Lab staff lift a two-part plastic tube holder, with its tubes, out of a centrifuge bucket by this part, which also keeps the two halves together when the holder is turned over. From the joint between the halves as datum, an M3 insert, 4 mm across and 6 mm deep, lies below in the base, and the upper half has a 4.4 mm hole in a deck whose top is at 34 mm. Tube caps reach 59 mm and leave a gap only 6.6 mm wide between 41 and 54 mm, while the centrifuge's lid is at 95 mm. It must unscrew for cleaning and stand 121 C steam; 12,000 are used a year.

Three diameters do three jobs on one piece of bar. At the foot, 4.8 mm of M3 thread fits the insert. Above it a 4 mm shank makes a shoulder that tightens on the insert, so the plastic is never squeezed. A relief of 2.3 mm under the shoulder lets it come fully home.

A 7 mm flange sits at 34.2 mm, 0.2 mm above the deck. It cannot pass the 4.4 mm hole, so the halves stay together, yet the top is not clamped. The flange is 1.5 mm thick with a short cone above and lies well below the caps.

From there the rod is 3 mm across, to slip through the 6.6 mm gap, and ends at 68 mm. That leaves 9 mm above the tallest caps for finger and thumb.

Stainless 304 stands the steam. At 12,000 a year, the rod is turned from 7 mm bar on a sliding-head lathe, whose guide bush steadies the slender work; thread and relief are cut in the same run. Cold heading would save chips: 4 mm wire already has the shank's width, and the flange with its cone takes only 5.4 mm of it. But both ends must then be squeezed down to 3 mm, which is 44% off the area where an open die takes about 30% at a pass, and so many dies hardly pay at 12,000 a year.

The model, in FreeCAD:

```python
"""Lifting rod."""

import FreeCAD as App
import Part
from FreeCAD import Vector

ADAPTER_TOP = 34
JOINT_Z = 0
PLAY = 0.2
ROD_D, ROD_TOP = 3, 68
ROD_THREAD = 6
SHANK_D = 4
FLANGE_D = 7
FLANGE_H = 1.5
RELIEF_D, RELIEF_Z = 2.3, JOINT_Z - 1.2  # lets the shoulder come home on the insert


def turned(profile):
    """A body of revolution through corners (r, z)."""
    points = [Vector(r, 0, z) for r, z in profile]
    face = Part.Face(Part.makePolygon(points + points[:1]))
    return face.revolve(Vector(0, 0, 0), Vector(0, 0, 1), 360)


FLANGE_Z = ADAPTER_TOP + PLAY
ROD_FOOT = [(ROD_D / 2 - 0.35, JOINT_Z - ROD_THREAD), (ROD_D / 2, JOINT_Z - ROD_THREAD + 0.35), (ROD_D / 2, RELIEF_Z), (RELIEF_D / 2, RELIEF_Z), (RELIEF_D / 2, JOINT_Z)]
ROD = [(SHANK_D / 2, JOINT_Z), (SHANK_D / 2, FLANGE_Z), (FLANGE_D / 2, FLANGE_Z), (FLANGE_D / 2, FLANGE_Z + FLANGE_H), (ROD_D / 2, FLANGE_Z + FLANGE_H + 0.5),
       (ROD_D / 2, ROD_TOP - 0.35), (ROD_D / 2 - 0.35, ROD_TOP)]

# its shoulder is tightened on the insert, and its flange keeps the top on the base
rod = turned([(0, JOINT_Z - ROD_THREAD), *ROD_FOOT, *ROD, (0, ROD_TOP)])

result = rod
Part.show(result)
```
